A toothed-belt pulley sits on the end of the input shaft in a rotary indexing table. A key carries its torque; the part wanted here stops it from creeping off the shaft. Its datum is the pulley's outer face.

- Pulley: 16 mm bore with a 0.5 mm chamfer. The keyway reaches 10.3 mm from the axis. Six 30 mm holes on a 70 mm circle lighten the pulley.
- Shaft: ends 0.5 mm behind the datum, with a central M6 thread 14 mm deep.
- Belt cover: a fixed steel sheet 5.5 mm in front of the datum, which nothing may touch.
- Motion: up to 583 rpm, with a start and a stop at every station. The belt pushes sideways only lightly.
- Surroundings: dry, inside a closed belt box.
- Quantity: 400 a year, one per table.

Only 5.5 mm is free in front of the pulley, and an M6 cap head alone is 6 mm high. The disc therefore takes a countersunk screw, whose head lies flush. It is 4 mm thick and stays 1.5 mm clear of the cover.

The countersink is 13.4 mm wide and 3.4 mm deep, which leaves 0.6 mm of straight 6.6 mm hole below it. In a 3 mm disc the cone would break through the back.

The outside diameter is 30 mm. That reaches past the keyway, so a complete ring still bears on the pulley, and it ends 5 mm short of the lightening holes. Since the shaft stops 0.5 mm behind the pulley's face, the disc presses on the pulley and not on the shaft.

It turns with pulley and shaft and carries little beyond its screw's pull, so plain C45 will do, without hardening. It is turned from bar, countersink included, and tumbled to take off the burrs.

The model, in CadQuery:

```python
"""Pulley disc."""

import cadquery as cq

CLEARANCE = {5: 5.5, 6: 6.6, 8: 9}
BREAK = 0.3
DISC_T = 4
PULLEY_HUB_D = 30
DISC_SINK_D = 2.24 * 6


def retaining_disc(d, inner_edge=BREAK):
    """A retaining disc with the countersink for ISO 10642 M6."""
    return (
        cq.Workplane("XY")
        .circle(d / 2)
        .extrude(DISC_T)
        .faces("<Z").edges().chamfer(inner_edge)
        .faces(">Z").edges().chamfer(0.8)
        .faces(">Z").workplane(origin=(0, 0, DISC_T))
        .cskHole(CLEARANCE[6], DISC_SINK_D, 90)
    )


disc = retaining_disc(PULLEY_HUB_D)

result = disc
```
